A spring unit helps a robot's shoulder carry its arm. You design its housing, which swings between two cheeks 358 mm apart. Datum: the swing axis y crosses the rod's axis x.

- Pivots: 50 mm stubs enter 22 mm deep at y = ±175, each drawn in by a central M16 screw. Their bearings are centred at y = ±200.5; the screw clamps a spacer, 59 mm across, between bearing and housing.
- Springs: outer 244/180 mm, inner 168/120 mm (outside/inside). Both press on a wall at x = 345 and must stay centred.
- Rod guide: 76 mm seat, 65 mm long, under an 84 mm flange that lands at x = 393. Behind the seat it is 75 mm across and reaches back to x = 93.
- Rear cap: joint at x = −185, twelve M8 on a 304 mm circle. It has four open 6.6 mm vents on a 110 mm circle.
- The rod's eye comes back to x = 454.
- The robot's arm leans back up to 65°. Its rear wall then lies over the housing, at about z = 162 above x = 165, y = −15, and at about z = 152 above x = 348, y = −15.

The springs push with 36 to 61 kN at every stroke. Oil mist and hose water outside. 300 a year.

The force runs from the front wall through the shell to the pivots, so the housing is a pot with a thick nose. Ductile iron, sand cast nose up on cores, gives that shape in one piece. A welded pot would put seams in a part that is loaded at every stroke.

The shell is 11 to 12 mm thick over most of its length. 61 kN over some 10,000 mm² is only 6 MPa. Round the pivots it grows to 330 mm across, which leaves 14 mm to each cheek. Pads inside give the stubs depth and end 7 mm clear of the outer spring. Each stub presses with 30.5 kN / (50 × 22) = 28 MPa. The load stands 25.5 mm outside the pivot's face, and so tilts the stub with 780 N m. The spacer takes this: pressed on that face by the M16 with 100 kN, it stays shut up to 1300 N m. Its edge then bears with some 250 MPa, which ductile iron stands.

In the front wall a recess centres the outer spring and a 15 mm boss the inner one. Both stay as cast, as 1.5 mm of play does no harm. Machining is kept for the rod guide's seat, the nose, the joint face and the pivots. The top carries no boss for a lifting eye. At z = 172 a boss would stand some 10 mm into the arm when that leans back 65°; the bare shell stays some 9 mm below it there. Nor would 16 mm of thread in that boss seat an M12 eye: the eye's own thread is 20.5 mm long (DIN 580), so its collar would stand 4.5 mm off, and the eye could bend under load. Two slings hung from a beam lift the housing instead, round the shell at x = −105 and x = 250, where it leaves 25 mm to each cheek.

At the shell's front edge, x = 348, the leaning arm passes less than 1 mm above it, and two castings vary by more than that. Before the housing is made, the shell must taper from x = 300 to a radius of 148 mm at x = 354. That leaves some 4 mm to the arm, and a wall of over 9 mm.

Two 10 mm holes through the underside, at x = −130 and x = 300, drain the housing whichever way it tilts. Without them, hose water that gets in through the cap's vents would stand some 85 mm deep round the springs. At the edge of the front hole the shell's 6 MPa rise to some 18, which is still little.

The model, in CadQuery:

```python
"""Balancer housing."""

import math
import cadquery as cq

X, Y, Z = cq.Vector(1, 0, 0), cq.Vector(0, 1, 0), cq.Vector(0, 0, 1)


def at(point, way=Z):
    """A place at that point, with its z along way."""
    return cq.Plane(origin=point, xDir=Y if abs(way.x) > 0.9 else X, normal=way).location


def polar(radius, angle):
    return radius * math.cos(math.radians(angle)), radius * math.sin(math.radians(angle))


def ring(diameter, count, start=0):
    return [polar(diameter / 2, start + 360 * k / count) for k in range(count)]


def spots(place, points):
    return [place * cq.Location((x, y, 0)) for x, y in points]


STOCK = 3  # on the faces of a casting that are machined
LEAD = 0.8  # lead-in chamfer of a seat; a shallow relief has none
PITCH = {3: 0.5, 4: 0.7, 5: 0.8, 6: 1, 8: 1.25, 10: 1.5, 12: 1.75, 16: 2, 20: 2.5, 24: 3}
PIVOT_BEARING = (50, 90, 23)
CHEEK_GAP = 179
PIVOT_PLAY = 4
PIVOT_SEAT = 22
ALONG = at((0, 0, 0), X)
BALANCER_SEAM, SPRING_SEAT, BALANCER_NOSE = -185, 345, 425
BALANCER_SECTION = [(0, BALANCER_SEAM - STOCK), (166, BALANCER_SEAM - STOCK), (166, -160, 5), (154, -150, 8), (154, -62, 8), (165, -52, 6), (165, 30, 6), (154, 42, 8),
                    (152, 354, 8), (138, 359, 3), (136, 370, 4), (122, 373, 3), (120, 385, 4), (106, 388, 3), (104, 398, 4), (90, 401, 3),
                    (88, BALANCER_NOSE - 8 + STOCK, 6), (48, BALANCER_NOSE - 8 + STOCK), (44, BALANCER_NOSE - 30), (0, BALANCER_NOSE - 30)]
GUIDE_D = 76
BALANCER_ROOM = [(0, -260), (138, -260), (138, -150), (143, -140), (141, SPRING_SEAT - 22, 8), (126, SPRING_SEAT - 16), (123.5, SPRING_SEAT), (58.5, SPRING_SEAT), (56, SPRING_SEAT - 15),
                 (GUIDE_D / 2 - 3.5, SPRING_SEAT - 15), (GUIDE_D / 2 - 3.5, 480), (0, 480)]
CAP_SCREWS = ring(304, 12, 15)
PIVOT_FACE = CHEEK_GAP - PIVOT_PLAY
BALANCER_PIVOTS = [at((0, side * PIVOT_FACE, 0), Y * side) for side in (-1, 1)]
SEAM_FACE = at((BALANCER_SEAM, 0, 0), X * -1)
NOSE_FACE = at((BALANCER_NOSE - 8, 0, 0), X)
GUIDE_SEAT = at((BALANCER_NOSE - 32, 0, 0), X)


def turned(points, place):
    """A solid turned from points (r, z), the first on the axis; a third number rounds that corner."""
    profile = cq.Workplane("XZ").moveTo(*points[0])
    for before, point, after in zip(points, points[1:], points[2:] + points[:1]):
        if len(point) == 2:
            profile = profile.lineTo(*point)
            continue
        corner = cq.Vector(*point[:2])
        back, on = ((cq.Vector(*p[:2]) - corner).normalized() for p in (before, after))
        half = back.getAngle(on) / 2
        leg, rise = point[2] / math.tan(half), point[2] / math.sin(half) - point[2]
        start, middle, end = corner + back * leg, corner + (back + on).normalized() * rise, corner + on * leg
        profile = profile.lineTo(start.x, start.y).threePointArc((middle.x, middle.y), (end.x, end.y))
    solid = profile.close().revolve(360, (0, 0), (0, 1)).val()
    return cq.Workplane(obj=solid.moved(place))


def boss(place, d, length, top=0, draft=6, edge=2):
    """A cast boss, d across at its face, that reaches back into the wall."""
    return turned([(0, -length), (d / 2 + (length + top) * math.tan(math.radians(draft)), -length), (d / 2, top, edge), (0, top)], place)


def seat(place, d, depth=0, over=STOCK + 1):
    """The cutter of a round face or a bore."""
    r = d / 2
    mouth = [(r, -LEAD), (r + LEAD, 0), (r + LEAD, over)] if depth > STOCK else [(r, over)]
    return turned([(0, -depth), (r, -depth), *mouth, (0, over)], place)


def drill(place, d, depth):
    return turned([(0, 0.5), (d / 2, 0.5), (d / 2, -depth), (0, -depth - 0.3 * d)], place)


def tap(place, d, depth):
    """The cutter of a blind tapped hole, with its core drilled deeper than the thread."""
    core, floor = d - PITCH[d], depth + 2 * PITCH[d]
    return turned([(0, 0.5), (d / 2, 0.5), (d / 2, -depth), (core / 2, -depth), (core / 2, -floor), (0, -floor - 0.3 * core)], place)


def through_tap(place, d, depth):
    return turned([(0, 0.5), (d / 2, 0.5), (d / 2, -depth), (0, -depth)], place)


skin = turned(BALANCER_SECTION, ALONG)
room = turned(BALANCER_ROOM, ALONG)
for pivot in BALANCER_PIVOTS:
    skin = skin.union(boss(pivot, 84, 30, STOCK))
for side in (-1, 1):
    room = room.cut(boss(at((0, side * (PIVOT_FACE - 46), 0), Y * -side), 70, 30, draft=20))

housing = skin.cut(room)

BALANCER_CUTS = [
    seat(SEAM_FACE, 345),
    seat(NOSE_FACE, 184, over=8),
    seat(GUIDE_SEAT, 86),
    *(seat(pivot, 100) for pivot in BALANCER_PIVOTS),
    seat(GUIDE_SEAT, GUIDE_D, 65),
    *(seat(pivot, PIVOT_BEARING[0], PIVOT_SEAT) for pivot in BALANCER_PIVOTS),
    *(through_tap(pivot * cq.Location((0, 0, -PIVOT_SEAT)), 16, 25) for pivot in BALANCER_PIVOTS),
    *(tap(place, 8, 16) for place in spots(SEAM_FACE, CAP_SCREWS)),
    *(tap(place, 10, 16) for place in spots(NOSE_FACE, ring(136, 4, 45))),
    *(drill(at((x, 0, -154), Z * -1), 10, 16) for x in (-130, 300)),  # drains, one toward each end
]
for cutter in BALANCER_CUTS:
    housing = housing.cut(cutter, clean=False)

result = housing
```
